The 70 g battery of a micro quadcopter is strapped to a hard, flat deck. Something must keep it from sliding and from resting on screw heads.

Measured from the centre of the deck's strap slot, x sideways and y lengthwise:

- The deck is 18.2 mm wide at the middle and slightly wider beyond y ±13.
- Screw heads at x ±10, y ±10 are 3.5 mm across and 1.3 mm high.
- The strap slot, 18 mm long in y and 5 mm wide, must stay open.
- Air vents start at y ±13.5 on the centre line. Their near edges sweep away from the middle by 28°, and they are 8 to 9 mm wide up to y ±20. They must stay uncovered.
- In hard turns the battery presses with 3.4 N.
- The pad stays on the deck when the battery is changed, in damp and dust. 500 a year.

Foam rubber grips the battery and weighs almost nothing. With self-adhesive backing it needs no fastener, and one stroke of a steel-rule die cuts both outline and slot.

The pad is 2 mm thick, so the unloaded foam stands 0.7 mm above the screw heads. It is 15.6 mm wide between the heads and leaves a gap round each.

Beyond them four wings widen it to 18 mm and carry it to y ±20, for a longer footing under the battery. The ends between the wings are notched in a V that follows the vents' swept edges. Die and hand together can stray by about 0.5 mm, so the notch stays at least 0.5 mm clear of the vents, and the pad's slot is 19 by 6 mm, 0.5 mm larger all round than the deck's. With a V only 0.1 mm clear and a slot of the deck's own size, foam could lap the vents by 0.4 mm and the strap slot by 0.5 mm. The area is about 430 mm², and 3.4 N presses on that with only 8 kPa. The strap presses harder: if it is pulled to 10 N, its two sides add 20 N, which makes 54 kPa in all. The battery meets the screw heads once the foam sinks 0.7 mm, or 35%, so the foam must be a firm closed-cell grade that takes at least 60 kPa to sink 25%.

The part in CadQuery (millimetres):

```python
"""Battery pad."""

import cadquery as cq

PAD_T = 2
STRAP_SLOT = (19, 6)  # 0.5 larger all round than the deck's, as die and hand stray
PAD_OUTLINE = [(7.8, 10.5, 2), (8.9, 13, 2), (9, 20, 1), (5, 20, 1), (4.7, 14.7, 1), (0, 12.3, 1)]  # the V stays 0.5 clear of the vents


def both_sides(half):
    """The whole outline from its half at positive x."""
    return half + [(-x, y) for x, y in half[::-1] if x]


half = [(x, -y) for x, y, _ in PAD_OUTLINE[::-1]] + [(x, y) for x, y, _ in PAD_OUTLINE]
pad = cq.Workplane("XY").polyline(both_sides(half)).close().extrude(PAD_T)

for x, y, radius in PAD_OUTLINE:
    pad = (
        pad.edges("|Z")
        .filter(lambda e: abs(abs(e.Center().x) - x) < 0.01 and abs(abs(e.Center().y) - y) < 0.01)
        .fillet(radius)
    )

result = pad.cut(cq.Workplane("XY").slot2D(*STRAP_SLOT, angle=90).extrude(PAD_T))
```
